A lift runs on two upright guide shafts in a welded gantry. This part crosses the gantry and holds one end of both shafts; the same part also ties the frame at deck level.

Requirements:
- It fits between two 40 mm square side tubes whose inner faces are 970 mm apart, flush with them above and below.
- Pads for the shaft clamps sit on it 255 mm to each side of the middle. The narrower pads are 40 mm wide and 120 mm long, and may not overhang its sides.
- The overhanging load pushes each pad horizontally, at right angles to the part, with up to 500 N.
- The shafts must not move by more than 1 mm from the part's bending.
- Steam and splashes of alkaline cleaner reach it.
- 36 are needed a year.

The side tubes set the height at 40 mm and the pads ask for the same width. The push is horizontal, so a section that is equally stiff both ways suits. S235 box section 40 x 40 x 2.5 meets all three. It is sawn square to 970 mm, welded between the side tubes and painted with the frame.

Each 500 N load acts 230 mm from an end, so the moment is 115 N m. With a section modulus of 4,100 mm³ the stress is 28 MPa. Stiffness matters more: with ends free to turn, the middle moves about 0.7 mm, and the welded ends reduce that.

The tube stays undrilled. The clamps' threads are in the thick pads, which are welded on, because a 2.5 mm wall would hold too little thread. A plain length also serves at deck level without change.

The model, in build123d:

```python
"""Cross member."""

from math import cos, radians, sin
from build123d import *

POST_TUBE = (40, 40, 2.5)
POST = POST_TUBE[0]
BASE_W = 1050
INNER_W = BASE_W - 2 * POST
SIDES = (-1, 1)


def tube(section, length, start=0, end=0):
    """Box section along x about its middle. Its -y face keeps the length; start and end are mitre angles."""
    w, h, wall = section
    with BuildSketch(Plane.YZ) as sketch:
        RectangleRounded(w, h, 2 * wall)
        RectangleRounded(w - 2 * wall, h - 2 * wall, wall, mode=Mode.SUBTRACT)
    extrude(sketch.sketch, length / 2, both=True)
    for s, angle in zip(SIDES, (start, end)):
        if angle:
            split(bisect_by=Plane((s * length / 2, -w / 2, 0), z_dir=(s * cos(radians(angle)), sin(radians(angle)), 0)), keep=Keep.BOTTOM)


section = POST_TUBE
length = INNER_W
start = 0
end = 0

with BuildPart() as part:
    tube(section, length, start, end)

result = part.part
```
